A leg-length adjuster ends in a 10 mm stud that stands in a block 22 mm wide. In compression a shoulder on the stud carries the load. When the leg swings free, though, its lower part hangs on the stud with up to 150 N, and something has to keep the stud in the block. That is your part.

Take the block's front face as datum. The cross hole starts there at 5.5 mm and keeps that size through the stud, whose centre is 11 mm deep. Behind the stud, from 16 mm deep to the rear face, the block has an M5 thread. There is free space in front of the block and behind it. It should go in without a tool, and it stays out in rain and mud beside the wearer's hand. We build 120 a year.

The hanging leg shears the pin on both sides of the stud. One plane crosses the plain 5 mm shank and the other the M5 thread, together about 34 mm²: 150/34 is under 5 MPa. Bending asks more. The front hole is 0.5 mm wider than the shank, so the thread may have to hold the pin alone, from 5 mm behind the stud's centre: 150 x 5 = 750 N mm on a root of 4 mm is about 120 MPa. 303 stainless yields at 200 MPa or more, so strength doesn't decide anything here; rust and handling do. So I turn it from 303 stainless bar, which cuts cleanly, and passivate it.

The shank is 26 mm long. It fills the block's whole thread and stands out 4 mm behind. It is threaded only from the stud's centre onward, so the front half stays plain. Finger tightness alone would let it work loose step by step, and without it the lower leg drops off the stud. So I put medium thread locker on the last 10 mm of the thread, which needs no tool. It cures slowly on stainless steel, so nobody wears the leg for a day after; pliers on the head bring the pin out again.

The head lands on the block's front face. It is 14 mm in diameter and 22 mm long, which gives fingers a grip in place of a key socket. I bore it 9 mm wide and 18 mm deep from the front to save weight, and chamfer its outer edge by 1.5 mm for the hand's sake.

The part in FreeCAD (millimetres):

```python
"""End pin. Its M5 thread goes in with medium thread locker."""

import FreeCAD as App
import Part
from FreeCAD import Vector

ROD_BLOCK = (22, 40, 25)
END_PIN = (14, 22)


def chamfered(profile):
    """(radius, z) corners, of which a third number chamfers one."""
    points = []
    for k, corner in enumerate(profile):
        here = Vector(corner[0], 0, corner[1])
        near = [Vector(profile[j % len(profile)][0], 0, profile[j % len(profile)][1]) for j in (k - 1, k + 1)]
        points += [here + (n - here).normalize() * corner[2] for n in near] if len(corner) > 2 else [here]
    return points


def turned(profile):
    points = chamfered(profile)
    face = Part.Face(Part.makePolygon(points + points[:1]))
    return face.revolve(Vector(0, 0, 0), Vector(0, 0, 1), 360)


p = turned([(0, -ROD_BLOCK[0] - 4), (2.5, -ROD_BLOCK[0] - 4, 0.6), (2.5, 0), (END_PIN[0] / 2, 0, 0.5), (END_PIN[0] / 2, END_PIN[1], 1.5),
            (4.5, END_PIN[1]), (4.5, 4), (0, 4)])

result = p
Part.show(result)
```
